Our oil reservoir is a mild steel tube, 101.6 mm outside with a 4.8 mm wall. It needs two screwed openings, one for filling and one to show the oil level, so 600 a year. The wall is too thin for a proper thread and too round for a flat seal, which is your part's job.

There is a 16 mm hole in the tube at each place, pointing at the axis. The plug is M10 x 1 with an 8 mm shank, sealing on a copper ring 14 mm across and 1 mm thick. Behind it is oil at up to 0.35 bar, with at least 30 mm of free depth below the tube's surface.

The part has to become one with a mild steel tube and stay oil-tight, so it is S235, turned from bar and welded on.

A 15.8 mm spigot drops into the 16 mm hole and holds the boss square for welding. It is 7 mm long, so it passes right through the 4.8 mm wall. Outside, a 20 mm collar 2.5 mm high gives the weld an edge to run round, and a flat top 19 mm across for the 14 mm copper ring.

Collar and spigot together make 9.5 mm of thread. The plug uses 7 mm of it, since the ring takes up one. The thread goes right through, as oil has to pass here anyway.

The hole is drilled and tapped after welding, so the heat can't distort the thread.

The part in FreeCAD (millimetres):

```python
"""Port boss."""

import FreeCAD as App
import Part
from FreeCAD import Vector

DOWN = Vector(0, 0, -1)

edge = 0.5  # the corners that stand out are chamfered

BOSS_SPIGOT = 15.8
PORT_BOSS_H = 2.5
# Corners (d, z)
PORT_BOSS_OUTSIDE = [
    (BOSS_SPIGOT - 2 * edge, -7),
    (BOSS_SPIGOT, -7 + edge),
    (BOSS_SPIGOT, 0),
    (20 - 2 * edge, 0),
    (20, edge),
    (20, PORT_BOSS_H - edge),
    (20 - 2 * edge, PORT_BOSS_H),
]

# Half the section of a round piece, to revolve about z
corners = [(0, -7)] + PORT_BOSS_OUTSIDE + [(0, PORT_BOSS_H), (0, -7)]
section = Part.Face(Part.makePolygon([Vector(d / 2, 0, z) for d, z in corners]))
boss = section.revolve(Vector(0, 0, 0), Vector(0, 0, 1), 360)

# threads are plain, at the major diameter
tapped = Part.makeCylinder(10 / 2, 12 + 1, Vector(0, 0, PORT_BOSS_H + 1), DOWN)

result = boss.cut(tapped)
Part.show(result)
```
